Could you do the power button for the front of an office backup unit? One a unit, 50,000 a year. A finger presses it; knees and bags must not.

Measure from the inside of the front wall. The wall is 2.5 thick and has a round 14.4 hole. On the hole's axis, 5.9 behind the wall's inside, is the top of a switch plunger, 3.5 across. At rest the plunger already pushes forwards, and it has 0.9 of travel left, at about 3.5 N. Nothing else returns or holds the button, so it must not fall out of the front. Behind the wall, keep within 24 across. The enclosure holds mains, so the part must not feed a fire.

The switch's plunger supplies the return force, so the button needs no spring or clip of its own. It is a loose cap, trapped between wall and switch.

A flange 17 across and 1.2 thick rests behind the 14.4 hole and keeps it in. The cap is 13.9 across, which leaves 0.25 all round. Its face is flush with the front wall, so something that leans on the unit does not press it, and its edge is rounded by 0.8.

Behind the face a stem, 2.6 across at its end, reaches back to 5.9 and touches the plunger. The preload holds the flange against the wall, so the button does not rattle.

I mould it in ABS V0. The cap is hollow, with a 1.5 thick face and sides of about the same, so these do not sink by themselves. The stem as drawn spoils that: it is solid and 2.7 across where it meets the face, 1.8 times the face's thickness, and would leave a dimple in the middle of the front. Before the tool is cut, the stem must become a cross, still 2.6 across, with ribs 0.7 thick at its end and, with the draft, 0.84 at the face. The tool parts at the flange and needs no slides.

The part in FreeCAD (millimetres):

```python
"""Button."""

from math import radians, tan

import FreeCAD as App
import Part
from FreeCAD import Vector

DEPTH = 298
WALL = 2.5
DRAFT = 0.6
SLOPE = tan(radians(DRAFT))
BUTTON_D = 14
DISPLAY_Y = 285
SWITCH_H = 4.6


def boss(d, root, tip):
    """A drafted round, d across at its tip."""
    height = abs(tip - root)
    direction = Vector(0, 0, 1 if tip > root else -1)
    return Part.makeCone(
        d / 2 + height * SLOPE, d / 2, height, Vector(0, 0, root), direction
    )


top = WALL
cap = boss(BUTTON_D - 0.1, 0, top)
cap = cap.makeFillet(0.8, [e for e in cap.Edges if e.CenterOfMass.z > top - 0.01])
flange = Part.makeCylinder((BUTTON_D + 3) / 2, 1.2, Vector(0, 0, -1.2))
result = (
    cap.fuse(flange)
    .cut(boss(BUTTON_D - 3, -1.2, top - 1.5))
    .fuse(boss(2.6, top - 1.5, DISPLAY_Y + SWITCH_H - DEPTH + WALL))
    .removeSplitter()
)
Part.show(result)
```
